A survey boat carries its satellite antenna on a short post on deck. This part joins post to deck, and 30 are needed a year.

Measured from the deck's surface on the post's axis:

- The post is 28 mm across. It ends in a shoulder with an M12 x 1.75 stud, 16 mm long, under it; the 3 mm next to the shoulder have no thread.
- The shoulder should sit 15 to 20 mm above the deck.
- The deck is 3.5 mm plastic on a 3 mm aluminium plate, which can take M5 nuts 20 to 30 mm from the axis.
- A hatch cover and a cabin leave a free circle of 40 mm radius.
- A hand may push the antenna with 100 N, 135 mm above the shoulder.
- Rain, sun and fresh water; the post must unscrew for transport.

The push makes 100 N x 152 mm = 15 N m at the deck, so I want a broad base. A disc 64 mm across, inside the free circle, with three M5 holes on a 24 mm radius keeps the worst screw's pull near 220 N. The disc is 5 mm thick.

The stud needs depth, so a hub 30 mm across rises to 17 mm. It is tapped M12 right through. The 16 mm stud then stops 1 mm short of the deck, and the post's shoulder always seats on the hub. Tipping about the shoulder's edge pulls the stud with about 1 kN, which 13 mm of thread holds easily.

Everything but the three holes is round, so it is turned from 6061-T6 bar, with the holes drilled in a jig. The hub's top tapers to 28 mm to meet the post flush. Powder coat keeps the weather off.

CAD program (CadQuery, mm):

```python
"""GNSS flange."""

import cadquery as cq

CLEAR = {3: 3.4, 3.5: 3.9, 4: 4.5, 4.2: 4.6, 5: 5.5, 6: 6.6}   # clearance holes by screw
POST_D = 28
FLANGE_D = 64
FLANGE_H = 17
FLANGE_T = 5
FLANGE_SCREW_R = 24


def half_section(outside, inside):
    """The half section of a round piece from its (diameter, z) corners, outside and inside, z rising."""
    points = [(d / 2, z) for d, z in [*outside, *reversed(inside)]]
    return cq.Workplane("XZ").polyline(points).close()


FLANGE_PROFILE = [(FLANGE_D, 0), (FLANGE_D, FLANGE_T - 0.5), (FLANGE_D - 1, FLANGE_T), (POST_D + 2, FLANGE_T), (POST_D + 2, FLANGE_H - 1), (POST_D, FLANGE_H)]

screw_holes = (
    cq.Workplane("XY")
    .polarArray(FLANGE_SCREW_R, 0, 360, 3)
    .circle(CLEAR[5] / 2)
    .extrude(FLANGE_T)
)

flange = (
    half_section(FLANGE_PROFILE, [(12, 0), (12, FLANGE_H)])
    .revolve(360, (0, 0, 0), (0, 1, 0))
    .cut(screw_holes)
)

result = flange
```
